This plate ties a lifting carriage to its screw and holds the upper bearing of a swinging arm. Datum: screw axis, x right, y rearward, z up from the underside.

- Lift nut at (0, 0): 50 mm body passes through; flange bears underneath, six M8 on 65 mm; 12 kN upward.
- Two 95 mm guide sleeves pass through at (±125, 0). A 125 mm ring sits round each on top.
- Arm pivot at (−115, −160), 8.4 kN sideways. Fitted from above: 85 × 8 seal; 85 × 17 bearing from z = 11; 1 mm shim; cap 135 × 10 with 4 mm spigot, six M6 on 112 mm. Three 10 mm brake pins on 104 mm. Spent grease must escape.
- M10 rope end at (0, 190), 2.6 kN upward. A cylinder starts at x = 32.5; at full height a fixed edge hangs at z = 55, to be missed by 25 mm.
- Switch flag at x = 189, y = 15: two M6, 22 mm apart.
- M12 lifting eye.
- 20 a year.

The bearing stack sets the thickness. Bearing, shim and spigot end 11 + 17 + 1 + 4 = 33 mm above the underside. A 12 mm recess on top sinks the 10 mm cap, so the plate is 45 mm of S235.

It is flame-cut and welded to the sleeves. The precise bores are cut afterwards, all from above, so welding can't pull them out of place. The nut's seat is underneath: it is then faced square to its bore, with a back-facing cutter let down through that bore. The outline wraps the three round seats, with a 100 mm radius round the pivot. That leaves 32 mm outside the cap's recess.

A lug 50 mm wide reaches back to the rope and clears the cylinder by 7.5 mm. At full thickness it would pass only 10 mm under the fixed edge. From y = 110 it is milled down to 25 mm, which leaves 30.

A 6 mm hole from the rim lets spent grease out above the seal. A small ear carries the flag's threads, and four 8 mm holes take the mill's fixture.

CAD program (CadQuery, mm):

```python
"""Top plate."""

import math
import cadquery as cq

LIFT_Y = -120
COLUMN_X = 125
BALANCE_Y = 70
PLATE_T = 45
SHOULDER = (-115, -160)
NOSE_R = 100
BOSS_D = 125
SLEEVE_D = 95
WELD_PLAY = 0.2
NUT_D = 50
NUT_PCD = 65
LUG_W, LUG_REACH = 50, BALANCE_Y - LIFT_Y
LUG_T, LUG_STEP = 25, 110  # stepped down to pass under the fixed edge
FLAG_X = 189
FLAG_Y = 15
FLAG_W = 30
FLAG_SCREW_Z = 11
EYE_AT = (-20, -130)
FIXTURE_D, PLATE_FIXTURE_AT = 8, ((-170, -70), (-58, 45), (58, 45), (45, -90))  # holes for the mill's fixture
PIVOT_BEARING = (60, 85, 17, 14)
PIVOT_SHIM = (78, 84.5, 1)  # peeled to set the bearings
CAP_D = 135
CAP_SPIGOT = 4
CAP_PCD = 112
CAP_SEAT = 33
CUP_BACK = CAP_SEAT - CAP_SPIGOT - PIVOT_SHIM[2]
CONE_BACK = CUP_BACK - PIVOT_BEARING[2]
PUSH_D = 10
PUSH_PCD = 104
PITCH = {3: 0.5, 4: 0.7, 5: 0.8, 6: 1, 8: 1.25, 10: 1.5, 12: 1.75, 16: 2, 20: 2.5}
CLEARANCE = {3: 3.4, 4: 4.5, 5: 5.5, 6: 6.6, 8: 9, 10: 11, 12: 13.5, 16: 17.5, 20: 22}
LEAD_IN = 0.8
EDGE_BREAK = 0.5  # on the cut edges that a hand meets


def tapped(m, places, depth):
    """Blind tapped holes, with their drilled ends, that go in from places against the normal of their workplane."""
    core, deep = m - PITCH[m], depth + 3 * PITCH[m]
    tip = core / 2 / math.tan(math.radians(70))
    hole = (
        cq.Workplane("XZ")
        .polyline([(0, 0), (m / 2, 0), (m / 2, -depth), (core / 2, -depth), (core / 2, -deep), (0, -deep - tip)])
        .close()
        .revolve(360, (0, 0, 0), (0, 1, 0))
        .val()
    )
    return places.eachpoint(lambda place: hole.moved(place), True)


def band(circles):
    """The outline of a band drawn anticlockwise round circles (x, y, r)."""
    runs = []
    for (x0, y0, r0), (x1, y1, r1) in zip(circles, circles[1:] + circles[:1]):
        out = math.atan2(y1 - y0, x1 - x0) - math.acos((r0 - r1) / math.hypot(x1 - x0, y1 - y0))
        runs.append((out, (x0 + r0 * math.cos(out), y0 + r0 * math.sin(out)), (x1 + r1 * math.cos(out), y1 + r1 * math.sin(out))))
    outline = cq.Workplane("XY").moveTo(*runs[-1][2])
    for (x, y, r), (before, _, _), (after, leaves, goes) in zip(circles, runs[-1:] + runs[:-1], runs):
        half = before + (after - before) % math.tau / 2
        outline = outline.threePointArc((x + r * math.cos(half), y + r * math.sin(half)), leaves).lineTo(*goes)
    return outline.close()


flag = (
    cq.Workplane("XY")
    .box(40, FLAG_W + 10, PLATE_T, centered=(False, True, False))
    .edges("|Z").fillet(4)
    .translate((FLAG_X - 40, FLAG_Y, 0))
)
lug = (
    cq.Workplane("XY")
    .box(LUG_W, LUG_REACH + LUG_W / 2, PLATE_T, centered=(True, False, False))
    .edges("|Z and >Y").fillet(20)
)
step = (
    cq.Workplane("XY")
    .box(2 * LUG_W, LUG_REACH + LUG_W - LUG_STEP, PLATE_T - LUG_T, centered=(True, False, False))
    .translate((0, LUG_STEP, LUG_T))
)
lug_roots = cq.selectors.BoxSelector(
    (-LUG_W / 2 - 1, BOSS_D / 2 - 1, 0), (LUG_W / 2 + 1, BOSS_D / 2 + 1, PLATE_T)
)

plate = (
    band([(*SHOULDER, NOSE_R), (COLUMN_X, 0, BOSS_D / 2), (-COLUMN_X, 0, BOSS_D / 2)])
    .extrude(PLATE_T)
    .union(flag)
    .union(lug)
    .edges("|Z").edges(lug_roots).fillet(20)
    .cut(step)
)
plate = plate.faces("|Z").faces(">Z[1]").edges("not <Y").chamfer(EDGE_BREAK)
plate = plate.faces(">Z or <Z").edges().chamfer(EDGE_BREAK)

# Holes from the top face
top = cq.Workplane("XY", origin=(0, 0, PLATE_T))
plate = (
    plate.copyWorkplane(top)
    .pushPoints(PLATE_FIXTURE_AT).hole(FIXTURE_D)
    .pushPoints([(-COLUMN_X, 0), (COLUMN_X, 0)]).hole(SLEEVE_D + WELD_PLAY)
    .pushPoints([SHOULDER]).hole(CAP_D + 1, PLATE_T - CAP_SEAT)
    .pushPoints([(0, 0)]).cskHole(NUT_D, NUT_D + 2 * LEAD_IN, 90)
    .pushPoints([(0, LUG_REACH)]).hole(CLEARANCE[10])
)

# The pivot's housing, and guides of the brake's push pins
seat = cq.Workplane("XY", origin=(*SHOULDER, CAP_SEAT))
plate = (
    plate.copyWorkplane(seat)
    .pushPoints([(0, 0)]).cskHole(PIVOT_BEARING[1], PIVOT_BEARING[1] + 2 * LEAD_IN, 90)
    .polarArray(PUSH_PCD / 2, 0, 360, 3).cskHole(PUSH_D, PUSH_D + LEAD_IN, 90)
)

# Lets spent grease out above the seal, so that none reaches the brake
grease_outlet = (
    cq.Workplane("YZ", origin=(SHOULDER[0] - NOSE_R, SHOULDER[1], CONE_BACK))
    .circle(3)
    .extrude(NOSE_R - PIVOT_BEARING[1] / 2 + 1)
)

cap_screws = tapped(6, seat.polarArray(CAP_PCD / 2, 30, 360, 6), 12)
flag_screws = tapped(
    6,
    cq.Workplane("YZ", origin=(FLAG_X, FLAG_Y, PLATE_T / 2)).pushPoints([(0, -FLAG_SCREW_Z), (0, FLAG_SCREW_Z)]),
    11,
)
nut_screws = tapped(8, cq.Workplane("XY").workplane(invert=True).polarArray(NUT_PCD / 2, 0, 360, 6), 16)
eye = tapped(12, top.pushPoints([EYE_AT]), 24)

result = plate.cut(grease_outlet).cut(cap_screws).cut(flag_screws).cut(nut_screws).cut(eye)
```
